Each side door of a sanding machine is shut by a quarter-turn latch. Its cam hooks behind this part, which is fixed to the frame's corner post.

- Datum: the post's face toward the door opening (y = 0) and the frame's outer plane, beyond which nothing may stand. The post is a square tube of 50.8 × 2.5 mm, and the corner between these two faces is rounded to 5 mm.
- The latch's spindle, 18 mm thick, is at y = 63.2 mm.
- The cam is 26 mm wide and reaches 50 mm from the spindle, to y = 13.2 mm. Its bearing face runs 3.14 mm inside the outer plane.
- The cam swings in through 90°. Ramps on its tip slide over the keeper and draw the door onto a soft foam seal, which then pushes back steadily.
- Painted surroundings, fine wood dust, daily use.
- Two doors per machine: 300 a year.

What the cam needs is a flat tongue in a gap of 3.14 mm. A laser-cut piece of 3.04 mm S235, welded by one edge to the post and flush with the frame's outside, fills it with 0.1 mm to spare. As the post's corner is round, the tongue's square edge touches it only along the inside, 0.4 mm behind the post's face. The groove that this leaves outside, 4.6 mm wide at the outer plane, is filled with weld and dressed flush, and a small fillet is run along the inside.

- **Reach.** The tongue is 24 mm deep and overlaps the cam's tip by about 10 mm. It ends well short of the spindle.
- **Height.** 50 mm gives the 26 mm cam 12 mm above and below, so the door may sag a little or be hung slightly off.
- **Rounded corners.** The cam sweeps across the free corners as it turns. A radius of 5 mm keeps its ramp from catching there.
- **Strength.** The cam bears about 18.4 mm from the weld. The tongue yields at 235 × (50 × 3.04² / 6) / 18.4 = 980 N. The seal's push on the latch must stay below that, which is to be tested.

It is painted together with the frame.

CAD program (CadQuery, mm):

```python
"""Latch keeper.

x = 0 is the middle of its thickness, 1.52 mm inside the frame's outer plane.
y = 0 is the welded edge, 0.4 mm behind the post's face. z = 0 is level with the latch's spindle.
"""

import cadquery as cq

STRIP = 3.04

result = (
    cq.Workplane("YZ")
    .rect(24, 50)
    .extrude(STRIP / 2, both=True)
    .translate((0, 12, 0))
    .edges("|X and >Y")
    .fillet(5)
)
```
